A winch drum must not wander along its 15 mm shaft. At each end, this part fills the 8 mm between the drum flange's outer face and the next shoulder: on one side a bearing's inner ring, 23 mm across, on the other a gearbox's hollow output, 25 mm across. It passes through a 24 mm hole in a fixed plate and turns with the shaft. The rope runs up to 1.8° off square with 750 N in it, so the side force is about 24 N. Wet rope drips nearby. With two to a winch, 600 are needed a year.

A side force of 24 N needs no more than a plain ring, so I saw it from 20 × 2 mm round S235 tube and leave out any turning.

The 16 mm bore slides freely on the 15 mm shaft. It can hang 0.5 mm off centre there. Even so, the 20 mm outside bears fully on both shoulders and keeps at least 1.5 mm off the fixed plate's hole all round.

The length is 7.7 mm in a gap of 8 mm. The 0.3 mm left at each end takes up the saw's tolerance and the plating, and lets the drum turn without pinching the bearing. A drum that floats by 0.6 mm in all doesn't disturb the rope.

The rings are tumbled, which takes off the saw's burr, and then zinc-plated against the wet.

The part in OpenSCAD (millimetres):

```openscad
// Drum spacer.

$fn = 96;

DRUM_L = 136;
DRUM_FLANGE_T = 2;
BAY_L = 144;
WINCH_CHEEK_T = 5;
DRUM_SEAT_Y = BAY_L / 2 + WINCH_CHEEK_T + 1;  // the bearing's inner ring and the gearbox's output, between which the drum lies
DRUM_SPACER_D = 20;
DRUM_SPACER_WALL = 2;
DRUM_SPACER_L = DRUM_SEAT_Y - DRUM_L / 2 - DRUM_FLANGE_T - 0.3;
eps = 0.01;

module tube(d, wall, length) {
    difference() {
        cylinder(d = d, h = length);
        translate([0, 0, -eps])
            cylinder(r = d / 2 - wall, h = length + 2 * eps);
    }
}

tube(DRUM_SPACER_D, DRUM_SPACER_WALL, DRUM_SPACER_L);
```
